If a robot's control fails, this part on the turning turret must hit a fixed nose on the base and halt the arm, with a sideways blow of 40 kN in either direction. It mounts on a flat iron pad, 114.5 mm wide and 32.5 high; from the pad's middle, with y up, there are M10 threads at x = ±22 and two 12 mm hardened dowels at x = ±42 that stand out 16 mm. The nose's padded flanks lie between y = -47 and -22, reach about 25 mm out from the pad's plane, and are set for contact faces 12 mm either side of the centre; 300 a year, outside the covers in coolant mist.

A T-shaped plate does the job: a foot of 112 by 30 mm on the pad, and a tongue 24 mm wide that hangs down to y = -50, so it covers the nose's full height.

The blow lands at y = -34.5. The tongue's root has 7 mm radii that end at y = -22, so the lever is 12.5 mm. With a plate 25 mm thick the stress is 40,000 × 12.5 / (25 × 24² / 6) = 208 MPa. Tempered 42CrMo4 of this thickness yields at about 650, which leaves room for a harder blow. The outline is cut by water jet from tempered plate, so nothing is hardened and warped afterwards. A laser would leave a hard, brittle skin on this steel, which could crack at the tongue's root.

The dowels take the blow, so the screws see no shear. They only hold the plate down as it tries to tip, since the blow lands about 12 mm off the pad. Shared evenly, each dowel sees 20 kN sideways and 40 × 34.5 / 84 = 16 kN from the twist, 26 kN together. With the play in their holes one may bear first and take all 40 kN, which makes 43 kN with the twist. That is 43,000 / 113 = 380 MPa in shear, and a hardened dowel stands about 1,000. Their holes are blind, which shuts the dowels in, and 0.1 mm oversize to allow for the spacing of two.

CAD program (FreeCAD, mm):

```python
"""J1 stop."""

import math
import FreeCAD as App
import Part
from FreeCAD import Vector

STOP_DOWEL = (12, 32)
STOP_DOWEL_PLAY = 0.1
CLEARANCE = {3: 3.4, 4: 4.5, 5: 5.5, 6: 6.6, 8: 9, 10: 11, 12: 13.5, 16: 18}
BASE_TOP = 219
STOP_PAD = (116, 34, 241)


def both_sides(half):
    """The corners of an outline that is symmetric in x, from those of its right half."""
    return [*half, *((-x, *rest) for x, *rest in reversed(half))]


def dowel_holes(places, dowel, play=0.3):
    """Blind reamed holes that take the free half of a dowel and shut it in."""
    return [Part.makeCylinder(dowel[0] / 2, dowel[1] / 2 + play, Vector(x, y, 0)) for x, y in places]


J1_STOP_THICKNESS = 25
J1_TONGUE = 24
J1_STOP_THREADS = [(-22, 0), (22, 0)]  # M10
J1_STOP_DOWELS = [(-42, 0), (42, 0)]
J1_STOP_HALF = [(J1_TONGUE / 2, BASE_TOP - J1_STOP_THICKNESS - STOP_PAD[2] - 3, 3), (J1_TONGUE / 2, -15, 7), (56, -15, 4), (56, 15, 4)]
J1_STOP_OUTLINE = both_sides(J1_STOP_HALF)


def outline(points):
    """A face from corners (x, y, radius)."""
    spots, bends = [Vector(x, y, 0) for x, y, radius in points], []
    for k, (spot, point) in enumerate(zip(spots, points)):
        radius = point[2]
        back = (spots[k - 1] - spot).normalize()
        on = (spots[(k + 1) % len(spots)] - spot).normalize()
        half = back.getAngle(on) / 2
        reach = radius / math.tan(half)
        middle = (back + on).normalize() * (radius / math.sin(half) - radius)
        bends.append((spot + back * reach, spot + middle, spot + on * reach))
    edges = []
    for bend, following in zip(bends, bends[1:] + bends[:1]):
        edges.append(Part.Arc(*bend).toShape())
        edges.append(Part.LineSegment(bend[-1], following[0]).toShape())
    return Part.Face(Part.Wire(edges))


J1_STOP_HOLES = [Part.makeCylinder(CLEARANCE[10] / 2, J1_STOP_THICKNESS, Vector(x, y, 0)) for x, y in J1_STOP_THREADS]
J1_STOP_HOLES += dowel_holes(J1_STOP_DOWELS, (STOP_DOWEL[0] + STOP_DOWEL_PLAY, STOP_DOWEL[1]))

part = outline(J1_STOP_OUTLINE).extrude(Vector(0, 0, J1_STOP_THICKNESS))
for hole in J1_STOP_HOLES:
    part = part.cut(hole)

result = part
Part.show(result)
```
